This lid closes the connector box on a servo motor and carries the power receptacle. It must seal to IP67 and be earthed to the box, though both are painted. 20,000 a year.

Datum: the lid's underside, with x rearward from the receptacle's centre. The box's top runs from x = -5.5 to 21.5 and is 59 mm wide, centred on the receptacle. It has M3 threads at x = -1.5 and 18, 26 mm to either side, and an opening 46 x 18 mm, which runs from x = -1.5 to 16.5 and is centred across the box. In front of the box the motor's frame lies 6.8 mm below the datum. Rubber gaskets, 0.5 mm thick as fitted, go between box and lid and between lid and receptacle.

The receptacle has a 35 mm square base with M3 screws 27 mm apart. Its back is 24 mm across, and the solder cups reach 8.5 mm below the base. Its leads come already soldered, with a plug of 14 x 8 mm on their end that has to pass through the lid. With the 21 mm receptacle and its cap on, the top may lie 58 mm above the datum.

The receptacle's base is 35 mm and the box only 27 mm long, so the base can't sit on the box itself. I raise it on a 36 mm square tower that overhangs the frame, and cast lid and tower in one piece of A380. Both seal faces are milled.

The tower is 20 mm high. Its well, 28.5 mm square with large corner radii, has its floor at 3 mm, so the leads have about 9 mm under the solder cups to turn in. The large radii keep metal round the four M3 threads in the tower's corners. A window of roughly 13 x 20 mm in the floor lets the plug through.

The plate is 5.5 mm thick and drops to 3.5 mm at the corners for the screw heads. There, 6.5 mm seats are cut 0.3 mm deep and kept free of paint. Serrated washers on them make the earth connection to the box.

The part in CadQuery (millimetres):

```python
"""Box lid."""

from math import radians, tan
import cadquery as cq

SPOT_FACE = 0.3
BODY = 129.4
REAR_Z = 103.5
STOCK = 0.6
DRAFT = 1
CORE_DRAFT = 2.5
BOX_W = 59
POWER_Z = 82
LID_Z, LID_PAD, LID_T, LID_CORNER, LID_SCREW_IN = 77, 3.5, 5.5, 8, 3.5
LID_SEAT_D, LID_SEAT = 6.5, LID_PAD - SPOT_FACE  # bare seats under the screws, which earth the lid
TOWER, TOWER_H = 36, 20
WELL, WELL_FLOOR, WINDOW_DRAFT = 28.5, 3, 5
WINDOW_Z = (80.5, 98.5)
POWER_HOLES = 27
PITCH = {2.5: 0.45, 3: 0.5, 4: 0.7, 5: 0.8}
CLEARANCE = {2.5: 2.9, 3: 3.4, 4: 4.5, 5: 5.5}
SHORT_THREAD = 6.5


def lean(height, angle):
    return height * tan(radians(angle))


def corners(w, h):
    return [(x * w / 2, y * h / 2) for x, y in ((1, 1), (-1, 1), (-1, -1), (1, -1))]


LID_L = REAR_Z - LID_Z
LID_X = (LID_Z + REAR_Z) / 2 - POWER_Z
LID_SCREWS = [(LID_X + x, y) for x, y in corners(LID_L - 2 * LID_SCREW_IN, BOX_W - 2 * LID_SCREW_IN)]
POWER_SCREWS = corners(POWER_HOLES, POWER_HOLES)


def rounded_rect(w, h, radius):
    return cq.Sketch().rect(w, h).vertices().fillet(radius)


def tapped_hole(d, depth):
    """A blind tapped hole below the origin, drilled three pitches deeper than its thread."""
    r, floor = (d - PITCH[d]) / 2, -depth - 3 * PITCH[d]
    return (
        cq.Workplane("XZ")
        .polyline([(0, 0), (d / 2, 0), (d / 2, -depth), (r, -depth), (r, floor), (0, floor - lean(r, 20))])
        .close()
        .revolve(360, (0, 0), (0, 1))
    )


def lid_window():
    length = 13.5
    return (
        cq.Workplane("XY", origin=(WINDOW_Z[0] - POWER_Z + length / 2, 0, -STOCK))
        .placeSketch(rounded_rect(length, 21, 4))
        .extrude(WELL_FLOOR + STOCK, taper=WINDOW_DRAFT)
    )


def lid_casting():
    casting = (
        cq.Workplane("XY", origin=(LID_X, 0, -STOCK))
        .placeSketch(rounded_rect(LID_L, BOX_W, 1))
        .extrude(LID_T + STOCK, taper=DRAFT)
        .faces(">Z")
        .edges()
        .fillet(0.6)
    )
    pads = (
        cq.Workplane("XY", origin=(LID_X, 0, LID_T + 0.1))
        .pushPoints(corners(LID_L, BOX_W))
        .placeSketch(rounded_rect(2 * LID_CORNER, 2 * LID_CORNER, 3.5))
        .extrude(LID_PAD - LID_T - 0.1, taper=8)
    )
    casting = casting.cut(pads)

    # The tower under the receptacle, which overhangs the frame
    foot = TOWER + 2 * lean(TOWER_H + STOCK, 1.5)
    tower = (
        cq.Workplane("XY", origin=(0, 0, -STOCK))
        .placeSketch(rounded_rect(foot, foot, 2.5))
        .extrude(TOWER_H + 2 * STOCK, taper=1.5)
    )
    casting = (
        casting.union(tower)
        .edges(cq.selectors.BoxSelector((0, -foot / 2, LID_T - 0.01), (foot / 2, foot / 2, LID_T + 0.01)))
        .fillet(1.8)
    )

    # The well and the window for the leads
    well = (
        cq.Workplane("XY", origin=(0, 0, TOWER_H + STOCK))
        .placeSketch(rounded_rect(WELL, WELL, 10.5))
        .extrude(WELL_FLOOR - TOWER_H - STOCK, taper=CORE_DRAFT)
    )
    return (
        casting.cut(well)
        .edges(cq.selectors.BoxSelector((-WELL / 2, -WELL / 2, WELL_FLOOR - 0.01), (WELL / 2, WELL / 2, WELL_FLOOR + 0.01)))
        .fillet(1)
        .cut(lid_window())
    )


lid = lid_casting().intersect(cq.Workplane("XY").box(BODY, BODY, TOWER_H, centered=(True, True, False)))
lid = (
    cq.Workplane("XY", origin=(0, 0, LID_SEAT + LID_T))
    .add(lid.val())
    .pushPoints(LID_SCREWS)
    .cboreHole(CLEARANCE[3], LID_SEAT_D, LID_T)
)
for x, y in POWER_SCREWS:
    lid = lid.cut(tapped_hole(3, SHORT_THREAD).translate((x, y, TOWER_H)))

result = lid
```
